A cap closes the outer face of a robot's 254 mm omni wheel, so that nothing catches in its spokes and the axle's end is hidden. The wheel's end plate is flat, with four corners 81 mm from the axis and hollow sides between them that come in to 56 mm; it has M4 threads in pairs at the corners, 69 mm out and 7.5 mm to either side. In the middle a 13 mm screw head stands 3 mm above the plate, and large rollers bulge past it between the corners, 68 mm from the axis at the nearest. The cap may stand 15 mm high, turns with the wheel, and meets cardboard dust and knocks from pallets; 90 are needed a year.

The rollers decide the outline. I follow the plate's four corners 2 mm further out, at 83 mm, and bring the sides in to 58 mm, which leaves 10 mm to the bulging rollers.

At 90 a year a mould wouldn't pay, so the cap is printed in PA12 powder and painted. The plate is 5 mm thick, stiff enough for knocks without ribs. A low dome adds 6 mm in the middle, and a 16 mm recess behind it, 4 mm deep, clears the axle's screw by 1 mm.

Eight M4 screws hold it, with 3 mm of plastic under their heads, which lie in counterbores. The holes are 4.5 mm wide, because they lie up to 139 mm apart and a print varies over that distance. Five shallow hollows and a ring round the centre shape the dome.

The part in build123d (millimetres):

```python
"""Hub cap. z runs outward along the wheel's axis from the middle of the wheel; the cap lies on the end plate's face at z = 28."""

import math
from build123d import *

CLEARANCE = {2: 2.2, 2.2: 2.6, 2.5: 2.7, 2.9: 3.4, 3: 3.2, 3.5: 3.9, 4: 4.3, 5: 5.3, 6: 6.4, 8: 8.4}
MEDIUM_CLEARANCE = {2.5: 2.9, 3: 3.4, 4: 4.5, 5: 5.5}  # ISO 273, where a printed piece's screws lie far apart
COUNTERBORE = {2: 4.2, 2.2: 4.8, 2.5: 5, 2.9: 6.2, 3: 6.2, 4: 8, 5: 9.5, 6: 11}
FAR = 400  # a cut that runs right through
Z = Vector(0, 0, 1)
HERE = Location()


def sin(degrees):
    return math.sin(math.radians(degrees))


def cos(degrees):
    return math.cos(math.radians(degrees))


def both(size):
    return (-size, size)


def post(d, z0, z1, spot=HERE):
    return spot * Solid.make_cylinder(d / 2, abs(z1 - z0), Plane.XY.offset(min(z0, z1)))


def posts(spots, d, z0, z1):
    return [post(d, z0, z1, spot) for spot in spots]


def rounded(rows):
    """A smooth solid through level circles (z, radius), or (z, radius, y of the centre)."""
    return Solid.make_loft([Wire.make_circle(r, Plane((0, sum(y), z), x_dir=(cos(130), sin(130), 0))) for z, r, *y in rows])


def cut(*tools):
    add(list(tools), mode=Mode.SUBTRACT)


def clear(spots, size, grip, sunk=0, series=CLEARANCE):
    """Clearance holes over the spots, through grip; above it a counterbore of depth sunk takes the head."""
    cut(*posts(spots, series[size], -0.5, grip + 0.5))
    if sunk:
        cut(*posts(spots, COUNTERBORE[size], grip, grip + sunk))


WHEEL_PLATE = (25, 28)
HUB_CAP_REACH = 83
HUB_CAP_WAIST = 58
HUB_CAP_SCREWS = (69, 7.5)
HUB_DOME, HUB_BUTTON = (57, 6), (12, 8, 1.2)  # radius, height; the ring round its middle: radii, depth
PETALS, PETAL, PETAL_FLOOR = 5, (47, 29, 15), 1.5  # a hollow that runs out toward the rim: its centre, half length, half width
HUB_CAP_SPOTS = [Rot(0, 0, a) * Pos(HUB_CAP_SCREWS[0], y, WHEEL_PLATE[1]) for a in (0, 90, 180, 270) for y in both(HUB_CAP_SCREWS[1])]


def four_corners(reach, waist):
    """The hub's outline: four round corners joined by hollow sides."""
    edges = []
    for a in (0, 90, 180, 270):
        turn = lambda u, v, by=0: Vector(u, v).rotate(Axis.Z, a + by)
        edges += [Edge.make_three_point_arc(turn(reach - 5, -12), turn(reach, 0), turn(reach - 5, 12)), Edge.make_three_point_arc(turn(reach - 5, 12), turn(waist, 0, 45), turn(reach - 5, -12, 90))]
    return Face(Wire(edges))


(r, height), (outer, inner, depth), (centre, length, width) = HUB_DOME, HUB_BUTTON, PETAL
z0, z1 = WHEEL_PLATE[1], WHEEL_PLATE[1] + 5
petal = Solid.make_loft([Wire.make_ellipse(length + more, width + more, Plane((centre, 0, z1 + PETAL_FLOOR + 2 * more))) for more in (0, 3)], ruled=True)
with BuildPart() as cap:
    extrude(four_corners(HUB_CAP_REACH, HUB_CAP_WAIST).translate(Z * z0), z1 - z0, dir=Z)
    add(Rot(0, 0, -10) * rounded([(z1 + height - (height + 0.3) * k * k, r * k) for k in (1, 0.75, 0.5, 0.3, 0.08)]))
    cut(*[Rot(0, 0, 12 + k * 360 / PETALS) * petal for k in range(PETALS)])
    cut(post(2 * outer, z1 + height - depth, FAR).cut(post(2 * inner, 0, FAR)), post(16, z0, z1 - 1))
    clear(HUB_CAP_SPOTS, 4, 3, 3, MEDIUM_CLEARANCE)

result = cap.part
```
